On the lid of a case, this part catches the wire loop of a toggle latch. Datum: joint edge of its plate, case wall, centreline.

1. The plate's top is 2.6 mm up, flat from 1.4 mm behind the edge, and its sheet 0.8 mm thick, hollow below. Two slots of 3.2 × 1.0 mm are centred 3.6 mm from the edge, 7.1 mm either side; one of 1.2 × 8.2 mm is centred 7.4 mm from it.
2. The loop is 2.2 mm wire, 17 mm wide inside, with its crossbar bowed 0.5 mm away from the joint. It drops in from above. Under load the wire's axis must sit 8.2 mm from the edge and 5.9 mm up where it bears.
3. It pulls toward the joint with 150 N, briefly 300 N at 5° upward as the lever passes dead centre. While the lever is still up it pulls as much as 25° upward, and must not slip off.
4. Height limit 12 mm.
5. Damp hands, bright look, 5,000 closings.
6. Yearly quantity: 500,000.

The upward pull decides the shape. Below its top lip the rear wall is pressed in to a groove of 1.2 mm radius. The flank above the groove leans 30°, more than the loop's 25°, so the crossbar is drawn in even without friction. Below the groove the wall leans out 12° and leads the wire up into place.

Because the crossbar is bowed, it bears near the ends of the wall. There the edges of the two side walls back it, and the wall's corners are rounded to 0.3 mm.

The part is a cap of 0.8 mm DC01, 15 mm wide, with its top 9.1 mm above the case wall. It is blanked with notched corners and formed in one die. The rear wall stays upright until its tab is through the plate; a cam then presses in the groove, the tabs are clinched, and both pieces are chrome plated together.

The pull tips the cap toward the joint, and its upward part adds to this: 300 × (cos 5° × 3.3 + sin 5° × 6.8) / 5.9 = 197 N at the rear. An 8 mm wide tab there holds it, at 197 × 0.5 / 0.853 = 115 MPa in bending plus 31 MPa in tension. Soft DC01 yields at about 140 MPa, so the skin of the fold may just reach that at the peak. The full section bears 1.5 times the bending: 115 / 1.5 + 31 = 108 MPa, which is below yield.

CAD program (FreeCAD, mm):

```python
"""Keeper. A cap with closed top corners. It is pressed with an upright rear wall, which gets its seat before the tabs are clinched."""

from math import cos, radians, sin, tan

import FreeCAD as App
import Part
from FreeCAD import Vector

T = 0.8
EDGE_R = 0.4  # corners of punched outlines
FAR = 30  # tool shapes run out this far
PLATE_H = 2.6
CHANNEL_W, CHANNEL_H, BEND_R = 15, 9.1, 0.6
OUTER_R = BEND_R + T
BEND_Z, ROOF_Y = CHANNEL_H - OUTER_R, CHANNEL_W / 2 - OUTER_R  # where the bends begin
RELIEF_W = 0.9  # notches where the bends end
TAB_W = 3
CLINCH_L, CLINCH_R = 1.2, 0.2  # the tabs are folded inward under the plate
KEEPER_TAB = 3.5
REAR_TAB_W = 8  # a third tab holds the keeper's rear wall down
LIP_X, SEAT_R, UNDERCUT = 7.7, 1.2, 30  # the rear wall is pressed in under a lip to the loop's seat
RAMP = 12
BED = 0.02  # the seat is pressed home on the side walls' edges, which back it against the loop's pull
SEAT_EDGE_R = 0.3  # the crossbar's corners bear on the rear wall's rounded ends
DRAW_UP = 0.2  # pressing the seat lifts the rear wall's foot off the plate
KEEPER_ROOF = LIP_X - OUTER_R
SEAT_X = KEEPER_ROOF + T - BED
LIP_APEX = KEEPER_ROOF + OUTER_R * tan(radians(45 + UNDERCUT / 2))
KINK_REACH = SEAT_R / cos(radians(UNDERCUT + RAMP) / 2)
KINK_X = SEAT_X + SEAT_R - KINK_REACH * cos(radians(UNDERCUT - RAMP) / 2)
KINK_Z = CHANNEL_H - (LIP_APEX - KINK_X) / tan(radians(UNDERCUT))
RAMP_Z = KINK_Z - (LIP_X - KINK_X) / tan(radians(RAMP))

X, Y, Z = Vector(1, 0, 0), Vector(0, 1, 0), Vector(0, 0, 1)
TOL = 0.01  # for picking edges


def rounded(corners, across):
    """An upright face through corners (u, v) or (u, v, radius), with u along across. The first corner is sharp."""
    points = [across * c[0] + Z * c[1] for c in corners]
    edges = []
    at = points[0]
    for corner, before, point, after in zip(corners[1:], points, points[1:], points[2:] + points[:1]):
        if len(corner) == 3:
            radius = corner[2]
            back, ahead = (before - point).normalize(), (after - point).normalize()
            half = back.getAngle(ahead) / 2
            start = point + back * (radius / tan(half))
            middle = point + (back + ahead).normalize() * (radius / sin(half) - radius)
            end = point + ahead * (radius / tan(half))
            edges += [Part.makeLine(at, start), Part.Arc(start, middle, end).toShape()]
            at = end
        else:
            edges.append(Part.makeLine(at, point))
            at = point
    edges.append(Part.makeLine(at, points[0]))
    return Part.Face(Part.Wire(edges))


def tab_section(outer, across):
    """A tab under a wall whose outer face lies at outer, folded inward."""
    inner, under = outer - T, PLATE_H - T
    return rounded([(inner, PLATE_H), (outer, PLATE_H), (outer, under - T, CLINCH_R + T),
                    (inner - CLINCH_L, under - T), (inner - CLINCH_L, under), (inner, under, CLINCH_R)], across)


def channel():
    """An inverted channel on its tabs."""
    outer, inner = CHANNEL_W / 2, CHANNEL_W / 2 - T
    tab = tab_section(outer, Y).translated(X * (KEEPER_TAB - TAB_W / 2)).extrude(X * TAB_W)
    tab = tab.makeFillet(EDGE_R, [e for e in tab.Edges
                                  if e.BoundBox.YMax < inner - CLINCH_L + TOL and e.BoundBox.ZLength > TOL])
    # roof, bend and side wall
    half = rounded([(0, CHANNEL_H), (outer, CHANNEL_H, OUTER_R), (outer, PLATE_H),
                    (inner, PLATE_H), (inner, CHANNEL_H - T, BEND_R), (0, CHANNEL_H - T)], Y).extrude(X * KEEPER_ROOF)
    half = half.makeFillet(EDGE_R, [e for e in half.Edges
                                    if e.BoundBox.ZMax < PLATE_H + TOL and e.BoundBox.YLength > TOL])
    half = half.fuse(tab)
    return half.fuse(half.mirror(Vector(), Y)).removeSplitter()


bends = [(LIP_APEX, CHANNEL_H, OUTER_R), (KINK_X, KINK_Z, SEAT_R), (LIP_X, RAMP_Z, OUTER_R)]
headings = [0, -90 - UNDERCUT, RAMP - 90, -90]  # of the outer face, from the roof down to the foot
inner_bends = []
for (u, v, radius), before, after in zip(bends, headings, headings[1:]):
    inward = radians((before + after) / 2 - 90)
    reach = T / cos(radians(before - after) / 2)
    inner_radius = radius - T if before > after else radius + T
    inner_bends.append((u + reach * cos(inward), v + reach * sin(inward), inner_radius))

y, ear, foot = CHANNEL_W / 2, BEND_Z - RELIEF_W, PLATE_H + DRAW_UP

# lip and rear wall
keeper = rounded([(0, CHANNEL_H), *bends, (LIP_X, PLATE_H),
                  (LIP_X - T, PLATE_H), *reversed(inner_bends), (0, CHANNEL_H - T)], X)
keeper = keeper.translated(Y * -y).extrude(Y * CHANNEL_W)
seat_edges = []
for face in keeper.Faces:
    u0, u1, v0, v1 = face.ParameterRange
    if face.normalAt((u0 + u1) / 2, (v0 + v1) / 2).x > 0.5:
        seat_edges += [e for e in face.Edges if abs(e.CenterOfMass.y) > y - TOL]
keeper = keeper.makeFillet(SEAT_EDGE_R, seat_edges)

# its outline: a relief under each corner, and the foot beside the tab
outline = rounded([(ROOF_Y, FAR), (ROOF_Y, ear, EDGE_R), (y, ear, EDGE_R), (y, foot, EDGE_R),
                   (REAR_TAB_W / 2, foot), (REAR_TAB_W / 2, 0), (FAR, 0), (FAR, FAR)], Y).extrude(X * FAR)
keeper = keeper.cut(outline).cut(outline.mirror(Vector(), Y))

# corners
bend_end = Vector(KEEPER_ROOF, ROOF_Y, BEND_Z)
corner = Part.makeSphere(OUTER_R, bend_end, Z, 0, 90, 90).cut(
    Part.makeSphere(BEND_R, bend_end, Z, 0, 90, 90)
)
keeper = keeper.fuse(corner).fuse(corner.mirror(Vector(), Y))

rear_tab = tab_section(LIP_X, X).translated(Y * (-REAR_TAB_W / 2)).extrude(Y * REAR_TAB_W)
rear_tab = rear_tab.makeFillet(EDGE_R, [e for e in rear_tab.Edges
                                        if e.BoundBox.XMax < LIP_X - T - CLINCH_L + TOL and e.BoundBox.ZLength > TOL])

result = keeper.fuse(rear_tab).fuse(channel()).removeSplitter()
Part.show(result)
```
